Fixes a two-slot PCIe card to a server chassis and lets its cooling air out. Datum: u across from the board's back, v up from the foot, mm.

Chassis side, by the PCIe standard:
- two tongues, 10.2 wide, at u 7.64 and 27.96, entering slots in the chassis;
- a flange at v 120, 11.4 deep, with locating slots at u 4.7 and 25.0 and two chassis screws, the first at u -1.9, just beside its edge, the second at u 18.4.

Card side:
- M2 countersunk screws at (4.3, 70.5), (4.3, 108), (8.2, 35) and (31.1, 35), the last two through a tie, a steel bar 4.5 thick behind the bracket;
- main air, 15 l/s, arrives over u 10 to 34; a second stream behind u 2 to 8 must be held to about 1 l/s at some 330 Pa.

Load: half of a 1.2 kg card at 30 g, about 180 N; the far end is held elsewhere. People handle the edges. 200,000 a year.

The standard's shape is a bent sheet, so it is 0.86 DC01 steel from a progressive die, plated with black nickel.

The exhaust window runs from u 9.1 to 33.5 and up to v 115.5. It dips between the two lower screws and leaves a land round each. Its roughly 1,980 mm² pass 15 l/s at under 8 m/s. The second stream gets only two vents, 3.8 x 10: 76 mm² in all, at about 13 m/s, so they act as the throttle. A 2.3 web parts them from the window.

The tongues are set in by 0.5 through an 8° bend, and a second bend of 12° leans their tips out again by 4° to bear on the chassis. The flange bends at a 1.0 inside radius, more than one thickness, so the soft steel doesn't crack.

Shared by four screws, 180 N is 45 N each; the upright's bending under shock is to be tested. Edges are broken by 0.2 for the hands.

The model, in FreeCAD:

```python
"""Bracket."""

import FreeCAD as App
import Part
from FreeCAD import Vector
from math import radians, sin, tan

COUNTERSINK_D = 3.7
EDGE_BREAK = 0.2  # brushed, on the cut edges
BRACKET_T = 0.86
BRACKET_H = 120
BRACKET_R = 1
FLANGE_L = 11.4
SLOT_PITCH, TONGUE_W, TONGUE_H, BRACKET_MID, BRACKET_W, FLANGE_W = 20.32, 10.2, 8, 17.8, 36, 33.4
ARCH_H, ARCH_FLAT = 12.3, 3.5  # the gap between the tongues
JOGGLE_AT, JOGGLE_ANGLE, TONGUE_LEAN = 11.5, 8, 4  # the tongues are set in, and their tips lean out again to bear on the chassis
BRACKET_SCREWS, BRACKET_HOLE = [(4.3, 70.5), (4.3, 108)], 2.5
TIE_SCREWS = [(8.2, 35), (31.1, 35)]
VENT_Z, VENT_W, VENT_L, VENT_YS = 4.9, 3.8, 10, (45, 61)
WINDOW_LEFT, WINDOW_RIGHT, WINDOW_LOW, WINDOW_HIGH = 9.1, 33.5, 32.5, 115.5
FLANGE_SLOT_AT, FLANGE_SLOT_W, FLANGE_SLOT_ROOT, EAR = 4.7, 4.2, 7, 5
FLANGE_HOLE = (18.4, 5.1, 6.4, 4.4)  # the second chassis screw: across, outward, length, width


def outline(corners):
    """A face from corners (x, y) or (x, y, radius)."""
    points = [Vector(c[0], c[1], 0) for c in corners]
    bends = []
    for i, (x, y, *radius) in enumerate(corners):
        corner = points[i]
        if not radius:
            bends.append([corner])
            continue
        r = radius[0]
        before = (points[i - 1] - corner).normalize()
        after = (points[(i + 1) % len(points)] - corner).normalize()
        half = before.getAngle(after) / 2
        middle = corner + (before + after).normalize() * (r / sin(half) - r)
        bends.append([corner + before * (r / tan(half)), middle, corner + after * (r / tan(half))])
    edges = []
    for i, bend in enumerate(bends):
        edges.append(Part.LineSegment(bends[i - 1][-1], bend[0]).toShape())
        if len(bend) == 3:
            edges.append(Part.Arc(*bend).toShape())
    return Part.Face(Part.Wire(edges))


def oblong(x0, x1, y0, y1, radius):
    return [(x0, y0, radius), (x1, y0, radius), (x1, y1, radius), (x0, y1, radius)]


def slot(x, y, length, width):
    """A face with round ends, its length along x."""
    reach, r = (length - width) / 2, width / 2
    left, right = x - reach, x + reach
    return Part.Face(Part.Wire([
        Part.LineSegment(Vector(left, y - r, 0), Vector(right, y - r, 0)).toShape(),
        Part.Arc(Vector(right, y - r, 0), Vector(right + r, y, 0), Vector(right, y + r, 0)).toShape(),
        Part.LineSegment(Vector(right, y + r, 0), Vector(left, y + r, 0)).toShape(),
        Part.Arc(Vector(left, y + r, 0), Vector(left - r, y, 0), Vector(left, y - r, 0)).toShape(),
    ]))


def cut_edges(sheet, thickness):
    """Where the two skins of a sheet piece meet its cut faces."""
    across = lambda edge: isinstance(edge.Curve, Part.Line) and abs(edge.Length - thickness) < 0.02
    return [edge for face in sheet.Faces if any(across(e) for e in face.Edges)
            for edge in face.Edges if not across(edge)]


def bracket_corners():
    """The upright of the bracket, from the bend down one side, round the tongues and up the other."""
    left, right, neck = BRACKET_MID - BRACKET_W / 2, BRACKET_MID + BRACKET_W / 2, BRACKET_H - BRACKET_R
    outer, inner, step = (SLOT_PITCH + TONGUE_W) / 2, (SLOT_PITCH - TONGUE_W) / 2, FLANGE_W / 2
    return [(BRACKET_MID - step, neck), (BRACKET_MID - step, neck - 1.5, 0.5), (left, neck - 3, 0.5), (left, 32.5, 1), (BRACKET_MID - step, 30.5, 1),
            (BRACKET_MID - step, TONGUE_H + step - outer, 1), (BRACKET_MID - outer, TONGUE_H, 1), (BRACKET_MID - outer, 0, 1.5), (BRACKET_MID - inner, 0, 1.5),
            (BRACKET_MID - inner, TONGUE_H + 0.5, 3), (BRACKET_MID - ARCH_FLAT / 2, ARCH_H, 3), (BRACKET_MID + ARCH_FLAT / 2, ARCH_H, 3), (BRACKET_MID + inner, TONGUE_H + 0.5, 3),
            (BRACKET_MID + inner, 0, 1.5), (BRACKET_MID + outer, 0, 1.5), (BRACKET_MID + outer, TONGUE_H, 1), (right, TONGUE_H + BRACKET_W / 2 - outer, 1),
            (right, neck - 3, 0.5), (BRACKET_MID + step, neck - 1.5, 0.5), (BRACKET_MID + step, neck)]


def flange_corners():
    """The flange, measured from the upright's outer face, with two locating slots and the ear beside the first chassis screw."""
    left, right, half, ear = BRACKET_MID - FLANGE_W / 2, BRACKET_MID + FLANGE_W / 2, FLANGE_SLOT_W / 2, FLANGE_SLOT_ROOT + 0.3
    slots = [c for u in (FLANGE_SLOT_AT + SLOT_PITCH, FLANGE_SLOT_AT)
             for c in ((u + half, FLANGE_L, 0.5), (u + half, FLANGE_SLOT_ROOT, 1.5), (u - half, FLANGE_SLOT_ROOT, 1.5), (u - half, FLANGE_L, 0.5))]
    return [(right, BRACKET_R), (right, FLANGE_L, 1.5), *slots, (left - EAR, FLANGE_L, 1.5), (left - EAR, ear, 1.5), (left, ear, 2.2), (left, BRACKET_R)]


def window_corners():
    """The exhaust window, with a land left round each of the tie's screws."""
    (left, v), (right, _) = TIE_SCREWS
    return [(WINDOW_LEFT, v + 3, 0.6), (left + 3.8, v + 3, 2.2), (left + 3.8, WINDOW_LOW, 0.6), (right - 3, WINDOW_LOW, 0.6), (right - 3, v + 3, 2.8),
            (WINDOW_RIGHT, v + 3, 0.8), (WINDOW_RIGHT, WINDOW_HIGH, 1.5), (WINDOW_LEFT, WINDOW_HIGH, 1.5)]


def vent_corners():
    return [oblong(VENT_Z - VENT_W / 2, VENT_Z + VENT_W / 2, v - VENT_L / 2, v + VENT_L / 2, 1) for v in VENT_YS]


def bracket_side():
    """The upright from the side, with the two bends of the tongues' joggle."""
    knee = -(JOGGLE_AT - TONGUE_H) * tan(radians(JOGGLE_ANGLE))
    tip, top, outside = knee + TONGUE_H * tan(radians(TONGUE_LEAN)), BRACKET_H - BRACKET_R, BRACKET_R + BRACKET_T
    return [(top, 0), (JOGGLE_AT, 0, BRACKET_R), (TONGUE_H, knee, outside), (0, tip),
            (0, tip + BRACKET_T), (TONGUE_H, knee + BRACKET_T, BRACKET_R), (JOGGLE_AT, BRACKET_T, outside), (top, BRACKET_T)]


def front_block(corners):
    face = outline(corners)
    face.translate(Vector(0, 0, -2 * BRACKET_T))
    return face.extrude(Vector(0, 0, 4 * BRACKET_T))


holes = [front_block(hole) for hole in (window_corners(), *vent_corners())]
upright = front_block(bracket_corners()).cut(holes)

side = outline(bracket_side())
side.Placement = App.Placement(Vector(-BRACKET_W - 1, 0, 0), App.Rotation(Vector(1, 1, 1), 120))
bracket = side.extrude(Vector(2 * (BRACKET_W + 1), 0, 0)).common(upright)

standing = App.Rotation(Vector(1, 0, 0), 90)
neck_left, neck_right = BRACKET_MID - FLANGE_W / 2, BRACKET_MID + FLANGE_W / 2
neck = outline([(neck_left, 0), (neck_right, 0), (neck_right, BRACKET_T), (neck_left, BRACKET_T)])
neck.Placement = App.Placement(Vector(0, BRACKET_H - BRACKET_R, 0), standing)
neck = neck.revolve(Vector(0, BRACKET_H - BRACKET_R, BRACKET_T + BRACKET_R), Vector(1, 0, 0), 90)

flange_plane = App.Placement(Vector(0, BRACKET_H, BRACKET_T), standing)
flange_hole = slot(*FLANGE_HOLE)
flange_hole.Placement = flange_plane
flange = outline(flange_corners())
flange.Placement = flange_plane
flange = flange.extrude(Vector(0, BRACKET_T, 0)).cut(flange_hole.extrude(Vector(0, BRACKET_T, 0)))

bracket = bracket.fuse([neck, flange]).removeSplitter()
bracket = bracket.makeChamfer(EDGE_BREAK, cut_edges(bracket, BRACKET_T))

screws = []
for x, y in BRACKET_SCREWS + TIE_SCREWS:
    top, down = Vector(x, y, BRACKET_T), Vector(0, 0, -1)
    screws.append(Part.makeCylinder(BRACKET_HOLE / 2, 2 * BRACKET_T, top, down))
    screws.append(Part.makeCone(COUNTERSINK_D / 2, BRACKET_HOLE / 2, (COUNTERSINK_D - BRACKET_HOLE) / 2, top, down))

result = bracket.cut(screws)
Part.show(result)
```
